Six upright boxes hold the arms of a drone, and this part ties their upper ends together, 74 mm above the belly plate. The boxes are 60 mm square, centred at radius 135 mm, at 30° and every 60°; each has four M4 ties at ±26.3 mm from its centre. With 103 N at a motor, a box can push inward here with about 0.9 kN. A battery deck with 5 kg of packs rests on top, on M3 screws at (±68.5, ±118.6). Two battery sockets, 11 x 22 mm, stand at (140, ±20.5), with screws 16 mm either side along y. Six props lean against it at radius 153, at 0° and every 60°. A driver must pass down at (±151, ±78). The finished frame goes through a body opening 315 mm across flats, with 70 mm notches at the boxes out to radius 175. Fifty a year are needed, for use in a covered bay that can get damp.

The largest forces lie in the plane of the ring, so a flat sheet carries them well. I laser-cut it from 2 mm 6061-T6, which needs no tooling.

The band is a hexagon, 35 mm wide between its inner and outer flats. The outer flats stand at 153 mm, so the props have a straight face to lean on and the frame still clears the body opening. Over each box the band widens to a 67 mm square. That covers the box's walls all round and passes the 70 mm notch. A 42 mm window in each square saves about 55 g over the six, while the corners with the ties stay whole.

The ties end in M4 clinch nuts in the ring, because nobody can hold loose nuts once the deck is on. The deck's M3 screws get clinch nuts too, and all these holes are drilled to size after cutting. The 10 mm driver openings bite a little into the edges of four squares.

The part in build123d (millimetres):

```python
"""Top ring."""

import math
from build123d import *

ARM_COUNT = 6
FIRST_ARM = 30
ARM_ANGLES = [FIRST_ARM + k * 360 / ARM_COUNT for k in range(ARM_COUNT)]
CLEAR = {3: 3.4, 4: 4.5}  # clearance holes
BOX_R = 135
TIE_AT = 26.3
RING_FLATS, RING_LOBE, RING_WINDOW, RING_T, DRIVER_ROOM = (118, 153), 67, 42, 2, 10
CLINCH = {3: (4.2, 6.3, 1.5), 4: (5.4, 7.9, 2)}  # clinch nuts: hole, body, height
DECK_SCREW_R = 137
POWER_SOCKET_AT, POWER_SOCKET, POWER_SOCKET_SCREWS = (140, 20.5), (11, 22), 16  # XT90 panel socket
RAIL_Y = 78
POST_X = 151


def corners(x, y):
    return [(x, y), (-x, y), (-x, -y), (x, -y)]


def spot_of(place):
    return place.position.X, place.position.Y


BOX_PLACES = [Rot(0, 0, angle) * Pos(BOX_R, 0) for angle in ARM_ANGLES]
TIE_HOLES = [spot_of(box * Pos(x, y)) for box in BOX_PLACES for x, y in corners(TIE_AT, TIE_AT)]
POST_HOLES = corners(POST_X, RAIL_Y)
DECK_HOLES = corners(DECK_SCREW_R * math.cos(math.radians(60)), DECK_SCREW_R * math.sin(math.radians(60)))
POWER_SOCKETS = [(POWER_SOCKET_AT[0], side * POWER_SOCKET_AT[1]) for side in (1, -1)]
POWER_SOCKET_HOLES = [(x, y + side * POWER_SOCKET_SCREWS) for x, y in POWER_SOCKETS for side in (1, -1)]
RING_NUT_HOLES = [(TIE_HOLES, CLINCH[4][0]), (DECK_HOLES, CLINCH[3][0])]

with BuildPart() as ring:
    with BuildSketch() as outline:
        RegularPolygon(RING_FLATS[1], ARM_COUNT, major_radius=False, rotation=FIRST_ARM)
        RegularPolygon(BOX_R + RING_LOBE / 2, ARM_COUNT, major_radius=False, mode=Mode.INTERSECT)
        RegularPolygon(RING_FLATS[0], ARM_COUNT, major_radius=False, rotation=FIRST_ARM, mode=Mode.SUBTRACT)
        with Locations(*BOX_PLACES):
            Rectangle(RING_LOBE, RING_LOBE)
        fillet(outline.vertices(), 4)
        with Locations(*BOX_PLACES):
            RectangleRounded(RING_WINDOW, RING_WINDOW, 8, mode=Mode.SUBTRACT)
        with Locations(*POWER_SOCKETS):
            Rectangle(POWER_SOCKET[0] + 0.4, POWER_SOCKET[1] + 0.4, mode=Mode.SUBTRACT)
        for spots, d in (*RING_NUT_HOLES, (POWER_SOCKET_HOLES, CLEAR[3]), (POST_HOLES, DRIVER_ROOM)):
            with Locations(*spots):
                Circle(d / 2, mode=Mode.SUBTRACT)
    extrude(amount=RING_T)

result = ring.part
```
